The braid of a shielded cable is gripped between two half collars at the back of a jack. This piece is the lower, moving half. Datum: cable axis for x and z, jack's front face for y (back), mm.

- Cable 6 to 8 over the jacket, with its braid folded back.
- Upper half: fixed, rib crests at z 4.4, ribs from y 33.6 to 36.4, end at y 38. It stops this piece's jaws at z 1.5.
- Guide: slot 11.6 wide, from y 29.8 to 30.85, with its floor at z -8.7. Behind and ahead of it the way is 10.1 wide.
- Two spring arms, from x ±4.4 outward, press rearward at y 28.9 with 1 to 2 N each. They should keep the piece where it is set.
- A 2.5 cable tie pulls both halves together.
- It carries the shield's current.
- 500,000 a year.

The clamp must close well below 6 mm and still open past 8 mm with braid. I set the jaws 2.25 below the axis at the lowest position. They can then rise 3.75 before they meet their stop at z 1.5, and the gap between rib crests goes from 8.8 to 5.05.

Zinc, die cast and nickel plated, conducts and holds the fine ribs: eleven, 0.3 high, at 0.6 pitch, in a bore of radius 4.7. Parted at the jaws, the piece needs no slides. Ribs that narrowed again toward the bore's wall would lock it in the die: off the middle they leave undercuts along the pull, up to 0.07 at the outermost ribs. So each rib is 0.55 wide at 0.3 from its crest, and from there widens into the wall by 0.015 a side over 0.6, a draft of 1.4°.

A plate 0.9 thick, with a tongue at each side, slides in the guide. Two rails stand forward to y 28.9, where the spring arms rub on them, so friction holds the saddle until the tie is on. The tie lies ahead of a flange that stands 0.8 above the neck, and cannot slip off the end.

The model, in CadQuery:

```python
"""Cable saddle. The lower half of the collar, on a plate that slides in the guide. Drawn upside down, and turned over at the end."""

import cadquery as cq

DRAFT = 0.5
EDGE = 0.15
GAP = 0.1
SIDES = (-1, 1)
ROOF_Z = 8.7
UPPER_END = 33.6
LOWER_END = 31.9
LOWER_BACK = 30.8
LENGTH = 38.0
FLANGE_T = 0.8
FLANGE_R = 6.15
NECK_R = 5.35
BORE_R = 4.7
JAW_Z = 2.25
RIBS, RIB_PITCH, RIB_W, RIB_H, RIB_END = 11, 0.6, 0.55, 0.3, 36.4
RIB_ROOT = 0.58  # wider than RIB_W, so that the ribs draw from the die
BOSS_R = 4.85
BOSS_Z = -4.4
GUIDE_X = 5.7
SADDLE_Y = 29.9
RAIL_W = 0.7
LOCK_Y = 28.9
LOCK_R = 1.0


def forward(y):
    return cq.Workplane("XZ", origin=(0, y, 0))


def half_disc(radius, length):
    half = (radius ** 2 - JAW_Z ** 2) ** 0.5
    return (
        forward(LENGTH)
        .moveTo(-half, JAW_Z)
        .threePointArc((0, radius), (half, JAW_Z))
        .close()
        .extrude(length)
    )


def half_collar(root):
    """A cable tie, packed loose, goes round both halves ahead of their flanges and draws them together."""
    flange = half_disc(FLANGE_R, FLANGE_T).edges("%CIRCLE").fillet(EDGE)
    return half_disc(NECK_R, LENGTH - root).union(flange)


def cable_bore():
    """The bore of a half collar, with ribs that bite the cable's braid."""
    bore = forward(LENGTH).circle(BORE_R).extrude(LENGTH - LOCK_Y)
    ribs = forward(RIB_END)
    for n in range(RIBS):
        x = (n - RIBS // 2) * RIB_PITCH
        z = (BORE_R ** 2 - x ** 2) ** 0.5
        ribs = ribs.polyline(
            [(x, z - RIB_H), (x + RIB_W / 2, z), (x + RIB_ROOT / 2, z + 2 * RIB_H),
             (x - RIB_ROOT / 2, z + 2 * RIB_H), (x - RIB_W / 2, z)]
        ).close()
    return bore.cut(ribs.extrude(RIB_END - UPPER_END))


collar, bore, foot = half_collar(LOWER_BACK - GAP), cable_bore(), BOSS_R - BOSS_Z

# round boss
boss = (
    forward(LOWER_END - GAP)
    .moveTo(-BOSS_R, JAW_Z)
    .lineTo(BOSS_R, JAW_Z)
    .lineTo(BOSS_R - GAP / 2, -BOSS_Z)
    .threePointArc((0, foot - GAP / 2), (GAP / 2 - BOSS_R, -BOSS_Z))
    .close()
    .extrude(LOWER_END - LOWER_BACK + GAP)
)
saddle = collar.union(boss)

# plate, and its tongues in the guide
for half, end in ((BOSS_R, foot), (GUIDE_X - GAP, ROOF_Z)):
    saddle = saddle.union(
        cq.Workplane("XY", origin=(0, (SADDLE_Y + LOWER_BACK) / 2, JAW_Z))
        .rect(2 * half, LOWER_BACK - SADDLE_Y)
        .extrude(end - JAW_Z, taper=DRAFT)
    )

# rails on which the spring arms press, so that the saddle stays where it is set
rails = (
    cq.Workplane("XY", origin=(0, (LOCK_Y + SADDLE_Y) / 2 + GAP, JAW_Z))
    .pushPoints([(s * (BOSS_R - RAIL_W / 2), 0) for s in SIDES])
    .rect(RAIL_W, SADDLE_Y + 2 * GAP - LOCK_Y)
    .extrude(ROOF_Z - JAW_Z - 2 * LOCK_R, taper=DRAFT)
)
saddle = saddle.union(rails).cut(bore).mirror("XY")

result = saddle
```
